- Removable panel over the upper half of an oven cabinet's rear. Another panel covers the lower half; the two meet at the height of the pump port.
- Measured from the port's axis: the cabinet reaches 227 mm to each side and 226 mm up. Its outer edges are rounded with a 2.4 mm radius.
- Flanges 20 mm wide at the sides and top hold M4 threads: one on each side, 218 mm out and 9 mm up, and three at the top, 217 mm up, at 0 and 180 mm to each side.
- The port is a tube of 25 mm diameter that comes straight out and can get hot. Behind the cabinet it has a 40 mm flange and side branches that reach 38 mm from its axis. Service staff must be able to take the panel off without touching them.
- It carries no load. Indoor air; 400 a year.

The port decides the shape. A whole panel with a round hole would have to pass over a 40 mm flange and branches 76 mm across, so the hole would be a large gap. Split at the port's axis, this panel has only a half-round notch in its lower edge and lifts off upward.

The notch has a 14.5 mm radius. It leaves 2 mm round the tube, so the hot metal doesn't touch the paint.

With no load to bear and flanges behind three of its edges, the panel can stay flat: 1.2 mm DC01 steel, laser-cut and powder-coated, without a bend.

It measures 449 × 223 mm. Its side and top edges lie about 2.5 mm inside the cabinet's outline, just past the rounded corners, so they rest on flat metal. A gap of 0.5 mm separates it from the lower panel.

Five 5 mm holes give the M4 screws 0.5 mm of play on each side.

The model, in build123d:

```python
"""Upper back."""

from build123d import *

SHEET = 1.2
GAP = 0.5  # between the edges of panels
WIDTH = 454
HALF = WIDTH / 2
FOOT_H, BASE_H, COVER_H = 20, 126, 490
SEAM_Z = FOOT_H + BASE_H
TOP_Z = SEAM_Z + COVER_H
AXIS_Z = 410  # chamber, port, door and latch
CLEAR_4 = 5
BACK_EDGE, BACK_INSET = 9, 2.5
UPPER_SCREWS = [(s * (HALF - BACK_EDGE), AXIS_Z + BACK_EDGE) for s in (-1, 1)] + [(y, TOP_Z - BACK_EDGE) for y in (-180, 0, 180)]
PORT_D = 25
DOWN = (Align.CENTER, Align.CENTER, Align.MAX)


def pierce(plane, points, d, depth=SHEET, align=DOWN):
    """Round holes that go in from the plane."""
    with Locations(*[plane * Pos(p) for p in points]):
        Cylinder(d / 2, depth, align=align, mode=Mode.SUBTRACT)


def lowered(points, by):
    return [(u, z - by) for u, z in points]


edge_z = TOP_Z - BACK_INSET
screws = UPPER_SCREWS

# The back is split at the port, so that it comes off past the branches
with BuildPart() as panel:
    with BuildSketch():
        with Locations((0, (edge_z - AXIS_Z) / 2)):
            RectangleRounded(WIDTH - 2 * BACK_INSET, abs(edge_z - AXIS_Z) - GAP, 2)
        Circle(PORT_D / 2 + 2, mode=Mode.SUBTRACT)
    extrude(amount=-SHEET)
    pierce(Plane.XY, lowered(screws, AXIS_Z), CLEAR_4)

result = panel.part
```
